- Fixed half of an oven door latch: a cam on the handle's spindle turns in behind it and holds the door shut.
- Datum: the spindle's axis and the front face of the door frame.
- Cam: stainless, 4 mm thick, front face 10 mm off the frame, sweeping a radius of 28 mm. When shut, it bears from 16 to 24 mm below the axis, toward one side. When open, it lies no lower than 11 mm below the axis.
- The door may be slightly ajar when the cam arrives.
- Frame: 1 mm sheet with a 3 mm plate behind, and two 5.5 mm holes, 12 apart, 38 mm below the axis.
- The shut door's inner face is 14.2 mm off the frame.
- Pull: up to 280 N away from the frame. Thousands of turns, no grease.
- 2,000 a year.

A stainless cam rubbing dry on stainless would gall, so the strike is brass C360, milled from bar.

It is a hook in section. A foot stands on the frame and a 3 mm lip reaches up over the cam, ending 14 mm below the axis. The open cam clears that edge by 3 mm. The web stands 31 mm down, outside the cam's 28 mm sweep. The whole is 13 mm high, 1.2 short of the door.

The cam bears near one side, so I count only 16 of the lip's 24 mm: 280 x 15 / (16 x 3² / 6) = 175 MPa. Half-hard bar yields near 300. A 1 mm radius eases the inner corner.

The lip's edge has a 2 mm lead-in on the cam's side, which catches a door that is not quite home.

Two M5 threads run through the foot. The screws come from behind, so no heads show and the thin frame carries no thread.

The part in OpenSCAD (millimetres):

```openscad
// Strike.

$fn = 96;

FRAME_Y = 55;
CAM_Y = 45;
LEAD_IN = 2;

// lip, web and foot are measured down from the spindle's axis
STRIKE_W = 24;
STRIKE_LIP = 14;
STRIKE_WEB = 31;
STRIKE_FOOT = 45;
LIP_T = 3;
STRIKE_ROOT = 1;

STRIKE_Y = -(STRIKE_WEB + STRIKE_FOOT) / 2;
STRIKE_RISE = FRAME_Y - CAM_Y;
STRIKE_SCREWS = [-6, 6];

top = STRIKE_RISE + LIP_T;
eps = 0.01;

module strike() {
    rotate([90, 0, 90])
        linear_extrude(height = STRIKE_W, center = true)
            polygon(concat(
                [
                    [-STRIKE_FOOT, 0],
                    [-STRIKE_WEB, 0]
                ],
                // root fillet between web and lip
                [for (i = [0 : $fn / 4])
                    let (a = 180 - i * 360 / $fn)
                    [-STRIKE_WEB + STRIKE_ROOT * (1 + cos(a)),
                     STRIKE_RISE - STRIKE_ROOT * (1 - sin(a))]],
                [
                    [-STRIKE_LIP - LEAD_IN, STRIKE_RISE],
                    [-STRIKE_LIP, STRIKE_RISE + LEAD_IN],
                    [-STRIKE_LIP, top],
                    [-STRIKE_FOOT, top]
                ]
            ));
}

module screws() {
    for (x = STRIKE_SCREWS)
        translate([x, STRIKE_Y, -eps])
            cylinder(d = 5, h = top + 2 * eps);  // M5
}

difference() {
    strike();
    screws();
}
```
